- Carries one moving zoom lens of a stereo microscope along two rods. The same part serves four lenses, 8,000 a year.
- Datum: the lens's axis and mid-height.
- Lens: 12 mm in diameter, up to 4.3 mm thick; shifted by up to 0.25 mm for centring, then cemented.
- Rods: magnetic steel, 2.96 mm, parallel to the axis, 10.5 mm behind and in front of it.
- A 3 x 3 mm magnet takes up the play at the front rod.
- Spring on the rear rod: 6.1 mm inside, 6.7 mm outside, up to 1.3 N. It pushes from above on two carriers, from below on the others.
- Yoke: a crosswise slot 3.2 mm wide, from 14.4 to 18.4 mm behind the axis, drives the carrier up to 40 mm and lets it slide sideways.
- Another carrier on the same rods comes within 21 mm, centre to centre.
- Tilt blurs the image. Closed housing, light grease.

Eight thousand a year of a small, intricate part pays for a die. Zinc casts the pocket, fork and drive pin in one shot, and only the rear bore is reamed. Straight walls would drag in the die, so the body's outline, the fork and the opening under the lens have 0.5° of draft from mid-height toward the faces, or 0.03 mm a side. The fork is narrowest, 3.1 mm, at mid-height. The die's halves meet there, just where the rod touches, so the flash is trimmed off.

That bore is 3 mm wide and 12 mm long, twice the body's thickness. With 0.04 mm of play it tilts by at most 0.04 / 12 rad, or 0.2°. The yoke pushes 5.9 mm from the rod, which loads each end of the bore with 1.3 x 5.9 / 12 = 0.6 N.

The front rod only has to stop rotation, so it gets an open fork 3.1 mm wide; a second bore would bind on any error in rod spacing. The magnet sits beside the fork and draws it against the rod.

Guide sleeves stand out on both faces, at most 5.7 mm thick, so the spring fits over either, on a 7.1 mm seat. The lens lies on a shoulder with a 10.4 mm opening, in a 12.5 mm pocket. A 3 mm pin at the back reaches through the yoke's slot.

CAD program (CadQuery, mm):

```python
"""Lens carrier."""

from math import radians, tan
import cadquery as cq

DRAFT = 1
WALL_DRAFT = 0.5  # of outline, fork and opening, from the parting line at mid-height

ROD_D = 3
ROD_Y = 10.5
LENS_D = 12
CENTRING_PLAY = 0.5  # a lens is centred on its shoulder before the cement sets
CARRIER_T, MAGNET, MAGNET_X = 6, 3, 3.8  # a magnet draws each fork against its rod
DRIVE_PIN = 3


def plate():
    """The die's parting plane, at mid-height."""
    return cq.Workplane("XY")


def pocket(x, y, z, d, height):
    """A drafted pocket that grows wider from its floor at z."""
    wide = d / 2 + height * tan(radians(DRAFT))
    return cq.Solid.makeCone(d / 2, wide, height, cq.Vector(x, y, z), cq.Vector(0, 0, 1))


def carrier_casting():
    half = (
        plate().circle(8).extrude(CARRIER_T / 2, taper=WALL_DRAFT)
        .union(plate().center(0, -1).rect(6.4, 24).extrude(CARRIER_T / 2, taper=WALL_DRAFT))
        .union(plate().center(0, ROD_Y).circle(3.6).extrude(CARRIER_T / 2, taper=WALL_DRAFT))  # seat of the spring
        .union(plate().center(MAGNET_X, -ROD_Y).circle(2.6).extrude(CARRIER_T / 2, taper=WALL_DRAFT))
        .cut(plate().center(0, -ROD_Y - 2).slot2D(7.2, ROD_D + 0.1, 90).extrude(CARRIER_T, taper=-WALL_DRAFT))
        .cut(plate().circle((LENS_D - 1.6) / 2).extrude(CARRIER_T, taper=-WALL_DRAFT))
    )
    casting = half.union(half.mirror("XY"))
    for side in (1, -1):
        casting = casting.union(
            cq.Workplane(
                obj=cq.Solid.makeCone(
                    2.95, 2.75, 6, cq.Vector(0, ROD_Y, 0), cq.Vector(0, 0, side)
                )
            )
        )
    pin = cq.Workplane("XZ", origin=(0, ROD_Y + 2, 0)).circle(DRIVE_PIN / 2).extrude(-6)
    return (
        casting.union(pin)
        .cut(cq.Workplane(obj=pocket(0, 0, -1.5, LENS_D + CENTRING_PLAY, 4.5)))
        .cut(cq.Workplane(obj=pocket(MAGNET_X, -ROD_Y, 0, MAGNET + 0.05, CARRIER_T / 2)))
    )


carrier = carrier_casting().cut(
    cq.Workplane("XY").center(0, ROD_Y).circle(ROD_D / 2).extrude(7, both=True)
)

result = carrier
```
